Hitting this key must stop a robot mower, also in rain and with a flat palm of 150 N. It moves 5 mm down in a well 47 x 71 mm with 9.5 mm corners; heights are from the well's floor, and the cover around it is 10.7 high at mid-length, 12 at the inner end, toward the mower's middle, and 13.5 at the display's rim, 4 mm in front of the well. Two sleeves, 22 mm each side of the centre along the well's length, guide it: bore 6.65, outside 10.2, from 7 below the floor to 11 above. Round each stands a spring, 12.5 across and 16.5 long at rest, that pushes with 3 N, and 6 N when pressed. A 10 x 3 magnet at the centre must rest with its lower face 1.8 above the floor; it dips into a pocket 14.5 wide and 3.7 deep, over the switches. The key must stay captive and be found at a glance. Volume: 30,000 a year.

The key is a hollow ASA cap in red, 46 x 70 mm, which leaves 0.5 mm all round at its foot. It stands 8 mm proud of the cover at mid-length, and still 3 mm when pressed; at the inner end that leaves 2 mm, and over the display's rim only 0.5 mm.

*Load.* The rim rests 5 mm above the floor. When pressed it lands there with its whole 2 mm wall, so the palm's 150 N bypasses posts, magnet and switches.

*Guiding.* Two posts, 6.2 mm at the tip, run in the 18 mm sleeves with 0.45 mm of play at rest and 0.35 mm when pressed. They taper as the bores do, so the play is the same along the length. Each is cored for a 2.9 mm flange-head screw from below, whose 9 mm flange holds the key against the springs; a plain head, under 6 mm across, would slip through the bore. The roof, 2.5 mm thick, is the springs' upper seat at 16.5.

*Magnet.* A central boss, 13 mm across, holds it at 1.8. At full travel it stays 0.5 mm off the pocket's floor. Above the magnet the boss is cored out, against a sink mark on top.

The part in build123d (millimetres):

```python
"""Stop key, drawn where it sits in the mower: z is up, the well's floor is at z = 260 and its centre at x = 204, y = 84."""

import math
from collections import namedtuple
from build123d import *

WALL = 3
THIN = 2.5
DRAFT, FINE_DRAFT = 1, 0.6
CORNER_R = WALL / 2
Screw = namedtuple("Screw", "d pilot clear boss")  # thread-forming screws for plastics, and their holes
SMALL = Screw(2.9, 2.3, 3.3, 6.2)
STOP_AT, STOP_L, STOP_W, STOP_TOP, STOP_TRAVEL, STOP_FLOOR = (204, 84), 46, 70, 279, 5, 260
STOP_SLEEVE_Z = 253
KEY_MAGNET = (10, 3)
KEY_MAGNET_Z = 261.8
STOP_POSTS = [(STOP_AT[0], STOP_AT[1] + side * 22) for side in (-1, 1)]


def lean(height, draft=DRAFT):
    """How far a drafted wall moves in over that height."""
    return abs(height) * math.tan(math.radians(draft))


def rect(x0, x1, y0, y1, r=0):
    return [(x0, y0, r), (x1, y0, r), (x1, y1, r), (x0, y1, r)]


def centred(length, width, r=0, at=(0, 0)):
    return rect(at[0] - length / 2, at[0] + length / 2, at[1] - width / 2, at[1] + width / 2, r)


def outline(corners, z=0, inset=0):
    """A closed wire through corners (x, y) or (x, y, radius), counter-clockwise, moved in by inset."""
    points, arcs = [Vector(c[0], c[1], z) for c in corners], []
    for k, corner in enumerate(corners):
        come, go = (points[k] - points[k - 1]).normalized(), (points[(k + 1) % len(points)] - points[k]).normalized()
        turn = math.copysign(1, come.cross(go).Z)
        mitre = Vector(0, 0, 1).cross(come + go) / (1 + come.dot(go))
        tip, r = points[k] + mitre * inset, max(corner[2] - turn * inset, 0.3) if corner[2:] and corner[2] else 0
        reach = r * math.tan(math.acos(come.dot(go)) / 2)
        arcs.append((tip - come * reach, tip + (mitre - mitre.normalized()) * (turn * r), tip + go * reach))
    edges = []
    for (start, middle, end), following in zip(arcs, arcs[1:] + arcs[:1]):
        edges += [Edge.make_three_point_arc(start, middle, end)] if start != end else []
        edges.append(Edge.make_line(end, following[0]))
    return Wire(edges)


def prism(corners, z0, z1, draft=DRAFT, inset=0, on=Plane.XY):
    """The outline at z0, narrowing toward z1 by the draft (widening, if that is negative)."""
    return Solid.make_loft([on * outline(corners, z0, inset), on * outline(corners, z1, inset + lean(z1 - z0, draft))], ruled=True)


def pin(d, z0, z1, at=(0, 0), draft=DRAFT, on=Plane.XY):
    """A round boss or hole, d across at z0, narrowing toward z1 by the draft."""
    plane = Plane(on.from_local_coords((*at[:2], z0)), x_dir=on.x_dir, z_dir=on.z_dir * (z1 - z0))
    return Solid.make_cone(d / 2, d / 2 - lean(z1 - z0, draft), abs(z1 - z0), plane) if draft else Solid.make_cylinder(d / 2, abs(z1 - z0), plane)


def bore(d, z0, z1, at=(0, 0), on=Plane.XY):
    return pin(d, z0, z1, at, 0, on)


def boss(screw, at, tip, root, on=Plane.XY):
    """A boss for a thread-forming screw, cored down to the wall that it stands on."""
    return pin(screw.boss, tip, root, at, -FINE_DRAFT, on).cut(pin(screw.pilot, tip, root, at, FINE_DRAFT, on))


def cut(*shapes):
    add(list(shapes), mode=Mode.SUBTRACT)


def rounded(shape, r=CORNER_R, low=-math.inf, high=math.inf, room=False, least=35):
    """A body with a radius in its inside corners between two heights; of a room that is to be cut out, the edges that will be such corners."""
    solid, sides, corners = shape.solid(), {}, []
    for face in solid.faces():
        for edge in face.edges():
            sides.setdefault(edge, []).append(face)
    for edge, faces in sides.items():
        point = edge.position_at(0.5)
        if len(faces) == 2 and low < point.Z < high:
            a, b = (face.normal_at(point) for face in faces)
            if a.get_angle(b) > least and solid.is_inside(point + (a - b).normalized() * 0.1) != room:
                corners.append(edge)
    return solid.fillet(r, corners)


plan, foot, roof = centred(STOP_L, STOP_W, 9, STOP_AT), STOP_FLOOR + STOP_TRAVEL, STOP_TOP - THIN
with BuildPart() as key:
    add(prism(plan, foot, STOP_TOP))
    chamfer(key.edges().group_by(Axis.Z)[-1], 2)
    cut(rounded(prism(plan, foot, roof, inset=2), low=foot + 1, room=True))
    add(pin(KEY_MAGNET[0] + 3, KEY_MAGNET_Z, roof, STOP_AT, -DRAFT))
    add(rounded(key.part), mode=Mode.REPLACE)
    add([boss(SMALL, at, STOP_SLEEVE_Z, roof) for at in STOP_POSTS])
    cut(bore(KEY_MAGNET[0] + 0.1, KEY_MAGNET_Z, KEY_MAGNET_Z + KEY_MAGNET[1], STOP_AT), rounded(pin(8.6, KEY_MAGNET_Z + KEY_MAGNET[1], roof, STOP_AT), low=roof - 1, room=True))

result = key.part
```
